Design the shelf that anchors a vertical ball screw in a robot's turning frame. Datum: the turning axis in plan, x right, y forward; heights from the shelf's top.

The screw stands at (120, -300). Its flanged bearing sits on top: 100 mm diameter, eight M8 on 80. A safety brake of 165 mm diameter hangs below, with three M8 on 145. The screw pulls upward with up to 20 kN.

Two steel posts stand on the shelf at x = ±192, each with M10 threads at y = -305 and -281. Their ribs have M8 threads at (±262, -310.5). Buffers 40 mm in diameter with M8 studs stand at (±255, -366). A cable conduit's M32 gland goes at (-125, -268). Three small brackets are welded to the rear edge. We build 150 a year, for dusty halls.

The screw pulls up, so the shelf goes under the posts' feet: the pull presses it against them, and the post screws only clamp. It works as a beam between the posts, loaded 72 mm from the right one. That gives 20 kN x 72 x 312 / 384 = 1.17 kN m. Of the 25 mm plate, recesses, window and a brake screw leave a section of 97 x 21 mm, so the stress is about 165 MPa even if the posts give no clamping. S235 takes that.

The blank is laser-cut, 560 mm long, so that it reaches 5 mm past the buffers. The rear brackets are welded on before the seats are milled: 3 mm deep for the bearing on top, 1 mm deep for the brake below. Both then share one axis and stay flat.

The post screws' heads are sunk 12 mm into the underside. Each of the bearing's eight screws carries 2.5 kN.

CAD program (CadQuery, mm):

```python
"""Screw shelf. The screw's pull presses it against the posts' feet."""

import cadquery as cq

CLEAR = {3: 3.2, 4: 4.5, 5: 5.5, 6: 6.6, 8: 9, 10: 11, 12: 13.5}
FRAME_HALF = 212
PLATE_T = 20
SCREW_SHELF = (-280, -395, 280, -228)
POST = (40, 50)
POST_FACE = -315
POST_SHOULDER = 3
POST_ENDS, POST_SINK = (10, 34), 12  # two screws in each end, from the rail's seat; how deep they lie in the shelf
POST_RIB = (64, 12, 15)
RIB_SCREW_X = 262
CONDUIT_FOOT = (-125, -268)
BLOCK_H = 45
BLOCK_W = 60
LIFT_BLOCK_SEAT = (BLOCK_W + 0.1, 4)
LIFT_RAIL_X = FRAME_HALF - POST[0] / 2
LIFT_SCREW = (120, -300)
THRUST_OD = 100
THRUST_PCD = 80
THRUST_SCREWS = 8
THRUST_SEAT = 3
THRUST_WINDOW = 62
BRAKE_D = 165
BRAKE_PCD = 145
BRAKE_SEAT = 1
LIFT_BUFFER_X = 255
SEAT_T = 25
BUFFER = (40, 30, 8, 20)

LIFT_PLATE_Y = POST_FACE - BLOCK_H + LIFT_BLOCK_SEAT[1]
RIB_Y = POST_FACE - POST_SHOULDER
SIDES = (-1, 1)


def thrust_seat(body):
    """Recess, window and threads for a ball screw's fixed bearing."""
    return (
        body.copyWorkplane(cq.Workplane("XY", origin=(*LIFT_SCREW, 0)))
        .pushPoints([(0, 0)])
        .cboreHole(THRUST_WINDOW, THRUST_OD, THRUST_SEAT)
        .polarArray(THRUST_PCD / 2, 180 / THRUST_SCREWS, 360, THRUST_SCREWS)
        .hole(8)
    )


def post_screws(side):
    """In plan, at either end of a post."""
    return [(side * LIFT_RAIL_X, POST_FACE + y) for y in POST_ENDS]


def rib_screws():
    return [(s * RIB_SCREW_X, RIB_Y + POST_RIB[2] / 2) for s in SIDES]


x0, y0, x1, y1 = SCREW_SHELF
shelf = (
    cq.Workplane("XY")
    .moveTo((x0 + x1) / 2, (y0 + y1) / 2)
    .rect(x1 - x0, y1 - y0)
    .extrude(-SEAT_T)
    .edges("|Z")
    .fillet(8)
)

shelf = thrust_seat(shelf)
shelf = shelf.polarArray(BRAKE_PCD / 2, 270, 360, 3).hole(8)
shelf = (
    shelf.copyWorkplane(cq.Workplane("XY", origin=(*LIFT_SCREW, -SEAT_T)))
    .circle(BRAKE_D / 2 + 2)
    .cutBlind(BRAKE_SEAT)
)

post_points = [p for s in SIDES for p in post_screws(s)]
shelf = (
    shelf.copyWorkplane(cq.Workplane("XY", origin=(0, 0, -SEAT_T)))
    .pushPoints(post_points)
    .circle(9)
    .cutBlind(POST_SINK)
)

shelf = (
    shelf.copyWorkplane(cq.Workplane("XY"))
    .pushPoints(post_points)
    .hole(CLEAR[10])
    .pushPoints(rib_screws())
    .hole(CLEAR[8])
    .pushPoints([(s * LIFT_BUFFER_X, LIFT_PLATE_Y - PLATE_T / 2) for s in SIDES])
    .hole(BUFFER[2])
    .pushPoints([CONDUIT_FOOT])
    .hole(32)
)

result = shelf
```
